- Covers the front of a wooden robot car's canopy, from the ridge down to the nose, as windscreen and bonnet.
- Datum: the ridge line at the panel's underside, on the centreline. The panel falls forward at 18.5°.
- A rib stands upright 67.5 mm ahead (measured level), with two tabs 12.5 x 3 mm at y ±19, each slit to leave a spring finger at either end.
- The sides' top outer edges run from y ±42 at the ridge to ±56.5, 85 mm ahead. They should be covered.
- A light bar lies under the front edge, its top 31.8 mm below the datum. It must not be touched.
- The deck's nose below is straight 98 mm ahead, out to y ±38, and runs back to 85.5 mm at y ±58.5.
- A hand may press with 30 N between ridge and rib.
- 300 a year.

Windscreen and bonnet share one slope, so one flat panel does for both: 3 mm plywood, laser-cut.

It widens from y = ±43 at the ridge to ±57, 89 mm down the slope, and so covers the sides' edges by up to about 1 mm, except at their very front ends. Then it narrows to ±40 at 98.5 mm, in keeping with the nose's cut corners. Its front edge ends about 0.5 mm above the light bar.

The rib's tabs are upright while the panel slopes, so a 3.25 mm slot would jam. The slots are 4.4 mm wide: 3/cos 18.5° + 3 tan 18.5° + 0.25 mm of play. They are 12.4 mm long, to grip sprung tabs.

Between ridge and rib the panel spans 71 mm. A 30 N push gives 30 x 71 / 4 over a 97 mm width, or 3.7 MPa.

The model, in CadQuery:

```python
"""Windscreen. Windscreen and bonnet in one, drawn flat; x runs down the slope from the ridge, and z = 0 is the middle plane, 1.5 mm above the underside, where the datum lies."""

from math import cos, radians, tan
import cadquery as cq

PLY = 3  # set to the measured sheet: every slot follows it
CUT_PLAY = 0.25  # between two cut pieces
TAB = 12.5
FINGER_GRIP = 0.1  # a slot squeezes the two fingers by this, with about 6 N each, so that a panel stays where it is pushed
SLOT_L = TAB - FINGER_GRIP
SCREEN_SLOPE = 18.5
RIDGE_X = 23
RIDGE_Y = 43
SCREEN_L, SCREEN_CHEEK_L, SCREEN_CHEEK_Y, SCREEN_NOSE_Y = 98.5, 89, 57, 40
SHORT_TAB = 6
RIBS = {"dash": (90.5, 6, SHORT_TAB, 19), "ridge": (22.5, 18.3, TAB, None), "cabin": (-30.5, 11.4, TAB, 32), "tail": (-93.5, 5, SHORT_TAB, 38)}


def mirrored(half):
    """A closed outline from its half on the +y side."""
    return half + [(x, -y) for x, y in reversed(half) if y]


def along_slope(x, slope):
    """How far x lies from the ridge in the middle plane of a sloping panel."""
    return abs(x - RIDGE_X) / cos(radians(slope)) - PLY / 2 * tan(radians(slope))


def sloping_slot(slope):
    """Width of a slot that takes an upright rib."""
    return round(PLY / cos(radians(slope)) + PLY * tan(radians(slope)) + CUT_PLAY, 1)


x, _, _, tab_y = RIBS["dash"]
slot_x = along_slope(x, SCREEN_SLOPE)
screen = (
    cq.Workplane("XY")
    .polyline(mirrored([(SCREEN_L, SCREEN_NOSE_Y), (SCREEN_CHEEK_L, SCREEN_CHEEK_Y), (0, RIDGE_Y)]))
    .close()
    .pushPoints([(slot_x, -tab_y), (slot_x, tab_y)])
    .rect(sloping_slot(SCREEN_SLOPE), SLOT_L)
    .extrude(PLY / 2, both=True)
)

result = screen
```
